Top cover for a 13 g quadcopter; it also holds the four motors. Millimetres; heights from the floor, x and y from the centre, tail at +x.

- Circuit board, heights 10.8 to 11.6: R4.6 pods at x, y ±16, R1.8 blends, flanks 34° to one axis crossing the other at 7.5, hollows R13 (sides) and R15.5 (ends).
- 3 mm holes, 15.3 out on the diagonals, open down to 10.1; 1.2 mm screws rise through them to 12.7.
- Motors: 6 mm cans on the pod axes, tops at 15.0. Propeller hubs, 3 mm, dip to 15.5; blades pass at 17.8.
- Lower shell's spring bars at pod tips: 5.2 from the motor axis, R5.5, undersides 12.7, 5.5 clear width; their tops, at 13.5, lean out to 5.3 and are rounded R0.28.
- Charge socket, 4 wide: 13.9 high from x 5.5, open at the tail from 9.9.
- Charge lamp, middle of the +y edge, must show.
- Lift 6 g per motor; 1 m falls. 200,000 a year.

Holding the motors upright is the hard part; the rest is a cover that follows the board. I choose ABS, injection moulded, with 1.1 mm walls: stiff enough to grip a can, and glossy from the tool.

- **Collars:** each has a 6.04 mm bore, 2.3 mm deep from 12.7 to 15.0, with three ribs on a 5.8 mm circle. The ribs crush, so the 0.6 mm wall is spared. Lift bears on a 1 mm roof, whose 3.5 mm hole clears the hub.
- **Screw bosses:** they rest on the board and pass through it as 2.75 mm spigots, ending at 10.3. A 0.95 mm pilot runs to 13.2, 0.5 mm past the screw's tip.
- **Lugs:** 3.6 mm wide, reaching 5.75 mm from the motor axis, so the bar catches by 0.55 mm. A 45° lead-in should spread it, but as drawn it starts at 5.45, and the flat of the bar's top begins at 5.5: a moulding error of 0.05 mm sets the lug on that flat, and the bar jams. `LUG_LEAD_IN` must grow from 0.3 to 0.45; the lead-in then starts at 5.3, 0.2 mm short of the flat, and the catch stays 0.55 mm. 0.35 mm of play and a 0.25 mm chamfer on the lug's top edge let the bar spring back.
- **Windows:** the +y one shows the lamp. All three open upward, so the mould needs no slides.

CAD program (FreeCAD, mm):

```python
"""Canopy."""

import math
import FreeCAD as App
import Part
from FreeCAD import Vector

MOTOR_PITCH = 32
ARM = MOTOR_PITCH / math.sqrt(2)
ARMS = (225, 315, 45, 135)
BOARD_Z, BOARD_T = 10.8, 0.8
SEAM_Z = BOARD_Z + BOARD_T
DRAFT = 1
OUTLINE = (7.5, 34, 13, 15.5)  # where the flanks cross the centre line, their angle, arc at the sides, arc at nose and tail
POD_R, POD_BLEND = 4.6, 1.8
CANOPY_WALL = 1.1
LEDGE_Z, COLLAR_Z, CROWN_Z = 13.8, 16, 15.4
COLLAR_R, COLLAR_HOLE = 3.65, 3.5
COLLAR_BORE, COLLAR_GRIP_D, COLLAR_RIB_W, SEAT_L = 6.04, 5.8, 0.3, 2.8  # three crush ribs grip the 6 mm can
COLLAR_ROOF, COLLAR_SLOT_W = 1, 1.5
LEDGE_SLOT_W, LEDGE_SLOT_ARC, LEDGE_SLOT_Z = 0.45, 40, 13.5
RIDGE_Z, RIDGE_POD_R = 14.5, 4.55
RIDGE_OUTLINE, FLANK_LEAN = (5.1, 37, 9, 9), 40  # the most that a flank leans
ARM_ROOT_U, ARM_ROOT_Z, ARM_FLAT_U = 6, 14.65, 20
DECK_Z, DECK_DOME_R = 14.7, 75
DECK_FOOT_HALF = (4.5, 4.2)  # half length of a side wall and of an end wall at the seam
DECK_HALF, DECK_CORNER, DECK_WAIST = (3.4, 3.4), (9.6, 9.9), (9.35, 9.75)
CANOPY_EDGE_R, DECK_EDGE_R, INSIDE_R = 0.3, 0.7, 0.2
WINDOW_W, WINDOW_IN, WINDOW_ARCH, WINDOW_SILL_Z = 3, 8.6, 0.4, 12.9
WEDGE_ROWS = ((8.4, 1.6, 14.87), (9.4, 1.45, 14.8), (13, 0.85, 14))  # u, half width, height
RECESS_ROWS, RECESS_Z = ((14, 1), (17.1, 0.55)), 13.7  # u, half width
LUG_W, LUG_TIP, LUG_Z, LUG_LEAD_IN, LUG_RELIEF = 3.6, 5.75, 12.35, 0.3, 0.25
LUG_GUSSET_U, LUG_GUSSET_Z = 5.15, 13.5  # behind the loop, the lug thickens toward its root
SCREW_U = 15.3
SCREW_D = 1.2
PILOT_D = 0.95
PILOT_END_Z = 13.2
SPIGOT_D = 2.75
SPIGOT_Z = BOARD_Z - 0.5
UPPER_BOSS_D = 3.5
BOSS_WEB = 1
LOOP_TIP = 5.2
LOOP_R = 5.5
MOTOR_Z = COLLAR_Z - COLLAR_ROOF
SOCKET_X = 9.9
SOCKET_L = 4.4
SOCKET_H = 2.3
SOCKET_RIM_W = 4
SOCKET_HEADROOM = 0.15  # the canopy is relieved over the whole body

ORIGIN, Z_AXIS = Vector(0, 0, 0), Vector(0, 0, 1)


def slope(degrees):
    return math.tan(math.radians(degrees))


def at_arms(shape, u):
    """Copies of a shape at the place u along each arm, with x pointing outward."""
    return [shape.translated(Vector(u, 0, 0)).rotated(ORIGIN, Z_AXIS, arm) for arm in ARMS]


def line(a, b):
    return Part.LineSegment(a, b).toShape()


def arc(a, b, c):
    return Part.Arc(a, b, c).toShape()


def radius_arc(start, end, radius):
    """The short arc from start to end that bulges to the left."""
    chord = end - start
    sagitta = radius - math.sqrt(radius**2 - (chord.Length / 2) ** 2)
    left = Vector(-chord.y, chord.x, 0).normalize()
    return arc(start, (start + end) * 0.5 + left * sagitta, end)


def polygon(points):
    return Part.Face(Part.makePolygon([*points, points[0]]))


def upright(*points):
    """A face in the XZ plane."""
    return polygon([Vector(x, 0, z) for x, z in points])


def post(d, z0, z1, draft=DRAFT):
    """A round post or core pin on the z axis: d across at z0, and narrower toward z1 by its draft."""
    profile = upright((0, z0), (d / 2, z0), (d / 2 - abs(z1 - z0) * slope(draft), z1), (0, z1))
    return profile.revolve(ORIGIN, Z_AXIS, 360)


def block(x0, x1, width, z0, z1, draft=DRAFT):
    """A block along x: width across at z0, and narrower toward z1 by its draft."""
    end = width / 2 - abs(z1 - z0) * slope(draft)
    profile = polygon([Vector(x0, -width / 2, z0), Vector(x0, width / 2, z0), Vector(x0, end, z1), Vector(x0, -end, z1)])
    return profile.extrude(Vector(x1 - x0, 0, 0))


def crush_rib(grip_d, bore, width, z0, z1):
    """A rib on the +x wall of a bore. It rises from the wall at z0 over a short ramp, and yields where the wall would crack or creep."""
    ramp = 2.5 * (bore - grip_d)
    profile = upright((bore / 2 + 0.1, z0), (bore / 2, z0), (grip_d / 2, z0 + ramp), (grip_d / 2, z1), (bore / 2 + 0.1, z1))
    return profile.translated(Vector(0, -width / 2, 0)).extrude(Vector(0, width, 0))


def boss_web(z0, z1):
    """It ties a screw boss to both walls of its arm."""
    return block(-POD_R, POD_R, BOSS_WEB, z0, z1).rotated(ORIGIN, Z_AXIS, 90)


def hollow_side(outline, end, inset=0):
    """Centre and radius of the arc between two arms, on the +y axis; end is 0 for a side and 1 for nose or tail."""
    crossing, angle, radius = outline[0], outline[1], outline[2 + end]
    return crossing + radius / math.cos(math.radians(angle)), radius + inset


def turned(point, degrees):
    return App.Rotation(Z_AXIS, degrees).multVec(point)


def star(outline=OUTLINE, inset=0, pod_r=POD_R):
    """The X-shaped outline with its four pods."""
    along, out = turned(Vector(1, 0, 0), outline[1]), turned(Vector(0, 1, 0), outline[1])
    pod = Vector(MOTOR_PITCH / 2, MOTOR_PITCH / 2, 0)
    necks, sides = [], []
    for quarter in range(4):
        centre, radius = hollow_side(outline, quarter % 2, inset)
        root = Vector(0, centre, 0) - out * radius
        offset = (root - pod).dot(out) + POD_BLEND
        blend = pod + out * offset - along * math.sqrt((pod_r + POD_BLEND) ** 2 - offset**2)
        half = [pod + (blend - pod).normalize() * pod_r, blend - out * POD_BLEND, root]
        other_half = [Vector(-p.x, p.y, 0) for p in reversed(half)]
        a, b, c, waist, d, e, f = [turned(p, 90 * quarter) for p in (*half, Vector(0, centre - radius, 0), *other_half)]
        sides.append([radius_arc(a, b, POD_BLEND), line(b, c), arc(c, waist, d), line(d, e), radius_arc(e, f, POD_BLEND)])
        necks.append((a, f))
    edges = []
    for quarter in range(4):
        tip = turned(Vector(ARM + pod_r, 0, 0), 45 + 90 * quarter)
        edges += [arc(necks[quarter - 1][1], tip, necks[quarter][0]), *sides[quarter]]
    return Part.Wire(edges)


def deck_section(z, inset):
    """The eight-sided middle of the canopy at height z: four hollow walls, and a straight one at the root of each arm."""
    share = (z - SEAM_Z) / (DECK_Z - SEAM_Z)
    corners, walls = [], []
    for quarter in range(4):
        end = quarter % 2
        centre, radius = hollow_side(OUTLINE, end)
        foot = (DECK_FOOT_HALF[end], centre - math.sqrt(radius**2 - DECK_FOOT_HALF[end] ** 2), centre - radius)
        x, y, waist = [low + share * (high - low) for low, high in zip(foot, (DECK_HALF[end], DECK_CORNER[end], DECK_WAIST[end]))]
        x, y, waist = x - 0.3 * inset, y - 1.1 * inset, waist - inset
        a, b, c = [turned(p, 90 * quarter) for p in (Vector(x, y, z), Vector(0, waist, z), Vector(-x, y, z))]
        walls.append(arc(a, b, c))
        corners.append((a, c))
    edges = []
    for quarter in range(4):
        edges += [line(corners[quarter - 1][1], corners[quarter][0]), walls[quarter]]
    return Part.Wire(edges)


def deck(inset=0):
    """The middle of the canopy under its low dome; with an inset, the room in it."""
    middle = Part.makeLoft([deck_section(SEAM_Z, inset), deck_section(CROWN_Z + 0.1, inset)], True, True)
    dome = Part.makeSphere(DECK_DOME_R - inset)
    dome.rotate(ORIGIN, Vector(1, 0, 0), 90)  # keeps the poles and the seam away from the crown
    dome.translate(Vector(0, 0, CROWN_Z - DECK_DOME_R))
    middle = middle.common(dome)
    edges = [e for e in middle.Edges if e.CenterOfMass.z > SEAM_Z + 0.1]
    return middle.makeFillet(INSIDE_R if inset else DECK_EDGE_R, edges)


def heights(shape):
    return [v.Z for v in shape.Vertexes]


def canopy_arms(inset=0):
    """The four arms with their pods: leaning flanks, and a back that falls from the deck to the ledge."""
    flank = inset / math.cos(math.radians(FLANK_LEAN))
    foot = star(OUTLINE, flank, POD_R - inset).translated(Vector(0, 0, SEAM_Z))
    ridge = star(RIDGE_OUTLINE, flank, RIDGE_POD_R - inset).translated(Vector(0, 0, RIDGE_Z))
    arms = Part.makeLoft([foot, ridge], True, True)

    flat = Vector(ARM_FLAT_U, 0, LEDGE_Z - inset)
    root = Vector(ARM_ROOT_U, 0, min(ARM_ROOT_Z, RIDGE_Z - 0.05) - inset)
    # the back is an arc that leaves the flat level
    run, rise = flat.x - root.x, root.z - flat.z
    radius, half_angle = (run**2 + rise**2) / (2 * rise), math.atan2(rise, run)
    middle = flat + Vector(-radius * math.sin(half_angle), 0, radius * (1 - math.cos(half_angle)))
    rest = Part.makePolygon([root, Vector(0, 0, root.z), Vector(0, 0, BOARD_Z), Vector(2 * ARM, 0, BOARD_Z), Vector(2 * ARM, 0, flat.z), flat])
    back = Part.Face(Part.Wire([arc(flat, middle, root), *rest.Edges]))
    arms = arms.common(back.revolve(ORIGIN, Z_AXIS, 360))

    flanks = [f for f in arms.Faces if max(heights(f)) - min(heights(f)) > 1.2]
    edges = [e for f in flanks for e in f.Edges if min(heights(e)) > LEDGE_Z - inset - 0.1]
    return arms.makeFillet(INSIDE_R if inset else CANOPY_EDGE_R, edges)


def wedge_section(u, half, z, r=0.2):
    """A section of the wedge, with its two upper corners rounded."""
    foot_z = LEDGE_Z - 0.1
    lean = math.atan2(0.25, z - foot_z)
    y = half - r * math.tan(math.pi / 4 - lean / 2)
    a, b, c = [Vector(u, y + r * math.cos(t), z - r + r * math.sin(t)) for t in (lean, lean / 2 + math.pi / 4, math.pi / 2)]
    d, e, f = [Vector(u, -p.y, p.z) for p in (c, b, a)]
    right, left = Vector(u, half + 0.25, foot_z), Vector(u, -half - 0.25, foot_z)
    return Part.Wire([line(left, right), line(right, a), arc(a, b, c), line(c, d), arc(d, e, f), line(f, left)])


def wedge():
    """The rib that runs down from the deck onto an arm."""
    return Part.makeLoft([wedge_section(u, half, z) for u, half, z in WEDGE_ROWS], True, True)


def clip_arc(tip):
    """Radius about the centre of the clip's arc at which it lies tip from the motor's axis."""
    return LOOP_R + tip - LOOP_TIP


CLIP_CENTRE = Vector(LOOP_TIP - LOOP_R, 0, 0)


def lug():
    """The catch at the tip of a pod, with a 45 degree lead-in below, and a relief and a gusset above."""
    tip, lead_in, relief = clip_arc(LUG_TIP), LUG_LEAD_IN, LUG_RELIEF
    root = clip_arc(POD_R - 0.5)
    profile = upright((root, SEAM_Z), (tip - lead_in, SEAM_Z), (tip, SEAM_Z + lead_in), (tip, LUG_Z - relief), (tip - relief, LUG_Z),
                      (clip_arc(LUG_GUSSET_U), LUG_Z), (root, LUG_GUSSET_Z))
    ring = profile.revolve(ORIGIN, Z_AXIS, 360).rotated(ORIGIN, Z_AXIS, 180)  # the seam lies opposite the lug
    return ring.common(block(0, 2 * LOOP_R, LUG_W, SEAM_Z, LUG_GUSSET_Z, 0)).translated(CLIP_CENTRE)


def collar():
    cap = post(2 * COLLAR_R + 0.05, LEDGE_Z - CANOPY_WALL - 0.1, COLLAR_Z, 1.5)
    return cap.makeFillet(CANOPY_EDGE_R, [e for e in cap.Edges if e.CenterOfMass.z > COLLAR_Z - 0.1])


def ledge_slot():
    """The curved slot between the collar and the tip of a pod."""
    outer, floor = COLLAR_R + LEDGE_SLOT_W, LEDGE_SLOT_Z
    profile = upright((outer - 0.2, floor), (outer, floor), (outer + 0.02, LEDGE_Z + 0.1), (COLLAR_R - 0.03, LEDGE_Z + 0.1))
    return profile.rotated(ORIGIN, Z_AXIS, -LEDGE_SLOT_ARC / 2).revolve(ORIGIN, Z_AXIS, LEDGE_SLOT_ARC)


def window_section(z):
    """The outline of the deck window at height z; it widens upward by 3 degrees."""
    grow = (z - WINDOW_SILL_Z) * slope(3)
    half = WINDOW_W / 2 - 0.03
    radius = (half**2 + WINDOW_ARCH**2) / (2 * WINDOW_ARCH)
    centre = WINDOW_IN - WINDOW_ARCH + radius
    half, radius = half + grow, radius + grow
    inner, outer = centre - math.sqrt(radius**2 - half**2), WINDOW_IN + 3 + grow
    a, b, c, d = Vector(inner, half, z), Vector(outer, half, z), Vector(outer, -half, z), Vector(inner, -half, z)
    return Part.Wire([line(a, b), line(b, c), line(c, d), arc(d, Vector(centre - radius, 0, z), a)])


def deck_window():
    """The window in the +x wall of the deck; its inner edge is arched."""
    return Part.makeLoft([window_section(WINDOW_SILL_Z), window_section(CROWN_Z)], True, True)


def canopy_skin():
    skin = canopy_arms().fuse(deck())
    skin = skin.fuse(at_arms(wedge(), 0))
    skin = skin.cut(at_arms(ledge_slot(), ARM))
    skin = skin.fuse(at_arms(collar(), ARM))
    skin = skin.fuse(at_arms(lug(), ARM))
    (u0, v0), (u1, v1) = RECESS_ROWS
    recess = polygon([Vector(u0, -v0, RECESS_Z), Vector(u1, -v1, RECESS_Z), Vector(u1, v1, RECESS_Z), Vector(u0, v0, RECESS_Z)])
    skin = skin.cut(at_arms(recess.extrude(Vector(0, 0, 1)), 0))
    window = deck_window()
    return skin.cut([window.rotated(ORIGIN, Z_AXIS, angle) for angle in (90, 180, 270)])  # a window in the nose and in each side


def upper_boss():
    """A screw boss that bears on the board and goes on through it as a spigot."""
    boss = post(UPPER_BOSS_D, LEDGE_Z - 0.3, SEAM_Z).fuse(post(SPIGOT_D, SEAM_Z, SPIGOT_Z, 0))
    boss = boss.makeChamfer(0.15, [e for e in boss.Edges if e.CenterOfMass.z < SPIGOT_Z + 0.1])
    return boss.rotated(ORIGIN, Z_AXIS, 90)  # the seam lies in the web


def collar_slot_section(z):
    """The outline of the collar slots at height z; it narrows upward by 0.6 degrees."""
    half, reach, bevel = COLLAR_SLOT_W / 2, COLLAR_R + 0.04, 0.07
    inset = (z - SEAM_Z) * slope(0.6)
    lean = math.atan2(bevel, half - half / 3)
    x0, y0 = half - inset, reach - bevel - inset * math.tan(math.pi / 4 - lean / 2)
    x1, y1 = half / 3 - inset * math.tan(lean / 2), reach - inset
    end = [(x0, y0), (x1, y1), (-x1, y1), (-x0, y0)]
    points = [Vector(x, y, z) for x, y in (*end, *[(-x, -y) for x, y in end])]
    return Part.makePolygon([*points, points[0]])


def collar_slots():
    """The slot in each side of a collar. Its core comes up from below, and shuts on three flats just outside the collar."""
    return Part.makeLoft([collar_slot_section(SEAM_Z), collar_slot_section(MOTOR_Z)], True, True)


def motor_seat():
    """Cuts the ribbed bore that the can is pressed into, and the hole for the propeller's hub. Below 12.7 its lead-in and ribs fall in the pod's hollow and leave no trace."""
    r = COLLAR_BORE / 2
    profile = upright((0, SEAM_Z), (r + 0.3, SEAM_Z), (r, MOTOR_Z - SEAT_L), (r, MOTOR_Z), (COLLAR_HOLE / 2 + 0.03, MOTOR_Z), (COLLAR_HOLE / 2, COLLAR_Z), (0, COLLAR_Z))
    seat = profile.revolve(ORIGIN, Z_AXIS, 360)
    rib = crush_rib(COLLAR_GRIP_D, COLLAR_BORE, COLLAR_RIB_W, MOTOR_Z - SEAT_L, MOTOR_Z)
    seat = seat.cut([rib.rotated(ORIGIN, Z_AXIS, angle) for angle in (0, 120, 240)])
    return seat.fuse(collar_slots()).removeSplitter()


def canopy_room():
    """All that is hollow under the canopy."""
    room = canopy_arms(CANOPY_WALL).fuse(deck(CANOPY_WALL))
    room = room.cut(at_arms(upper_boss(), SCREW_U))
    room = room.cut(at_arms(boss_web(LEDGE_Z - 0.3, SEAM_Z), SCREW_U))
    room = room.fuse(at_arms(post(PILOT_D, SPIGOT_Z, PILOT_END_Z, 0), SCREW_U))
    room = room.fuse(at_arms(post(SCREW_D + 0.1, SPIGOT_Z, SPIGOT_Z + 0.2, 45), SCREW_U))
    room = room.fuse(at_arms(motor_seat(), ARM))
    room = room.fuse(block(SOCKET_X - SOCKET_L - 0.3, SOCKET_X + 1.5, SOCKET_RIM_W + 0.3, SEAM_Z, SEAM_Z + SOCKET_H + SOCKET_HEADROOM))
    return room.fuse(block(SOCKET_X - 0.1, SOCKET_X + 1.5, SOCKET_RIM_W + 0.3, SEAM_Z, CROWN_Z))


canopy = canopy_skin().fuse(at_arms(upper_boss(), SCREW_U))
canopy = canopy.cut(canopy_room())

result = canopy.removeSplitter()
Part.show(result)
```
